This bracket anchors a brake cable's sheath, a return spring and a stop bolt below a treadmill deck. It hangs from the flat underside of a steel crossbar. Measure down from that underside and inboard from the side rail's inner face. All three items act vertically, on a line 10 mm behind the crossbar's front face. The M6 stop bolt is 21 mm inboard, with the spring round it: 11 mm outside diameter, 28 mm fitted length. The 1.2 mm cable is 35 mm inboard, and its 4.5 mm sheath ends against the bracket from below.

Above, the brake's lever, 30 mm wide, covers 12 to 42 mm inboard, with its underside 28.6 mm down when the brake is fully on. It moves down 14 mm from there. The bolt must be adjustable and lockable from below. Cable and spring each load the bracket with about 25 N. Yearly need: 30,000.

Adding the spring's 28 mm to the lever's 28.6 mm puts the seat about 56.5 mm below the crossbar. An L in 2.5 mm steel does this with one bend: a 44 mm foot and a 59 mm leg whose top edge is welded to the crossbar. It is 20 mm deep.

The leg stands outboard, 5 to 7.5 mm from the rail's face. That leaves 4.5 mm to the moving lever and keeps the other sides open for the cable and spanner. At the cable the lever arm is about 29 mm, so the bend sees 25 x 29 = 725 Nmm, or 35 MPa on the 20 x 2.5 mm section.

The 3 mm hole passes the wire but stops the sheath. The other hole is tapped M6, so the stop bolt screws in from below and a jam nut locks it. A progressive die pierces and bends the part, and tapping follows.

CAD program (OpenSCAD, mm):

```openscad
/*
Brake bracket.

The origin is on the foot's underside, at its middle: 59 mm below the crossbar's underside,
27 mm inboard of the rail's inner face and 10 mm behind the crossbar's front face.
x points outboard, y forward and z up.
roller_n, board_top, crossbar_n and bracket_low are heights from the deck's folding axis.
*/

$fn = 96;
eps = 0.01;

rail_w = 20;
roller_section = [38, 2];
roller_n = 5;
roller_r = roller_section[0] / 2;
board_top = roller_n + roller_r;
board_t = 15;
crossbar_n = board_top - board_t - rail_w / 2;
plate_t = 2.5;
bend_r = 3;
bracket_w = 44;
bracket_long = 20;
bracket_low = -70;
stop_x = 6;
cable_x = -8;
cable_hole = 3;

bracket_holes = [[stop_x, 0, 6], [cable_x, 0, cable_hole]];
bracket_h = crossbar_n - rail_w / 2 - bracket_low;

a = bracket_w / 2;
bend_centre = [a - plate_t - bend_r, plate_t + bend_r];

function bend(r, from, to, steps = $fn / 4) = [
    for (i = [0 : steps])
        let (angle = from + (to - from) * i / steps)
        bend_centre + r * [cos(angle), sin(angle)]
];

section = concat(
    [[-a, 0]],
    bend(bend_r + plate_t, -90, 0),
    [[a, bracket_h], [a - plate_t, bracket_h]],
    bend(bend_r, 0, -90),
    [[-a, plate_t]]
);

difference() {
    rotate([90, 0, 0])
        linear_extrude(bracket_long, center = true)
            polygon(section);

    for (hole = bracket_holes)
        translate([hole[0], hole[1], -eps])
            cylinder(d = hole[2], h = plate_t + 2 * eps);
}
```
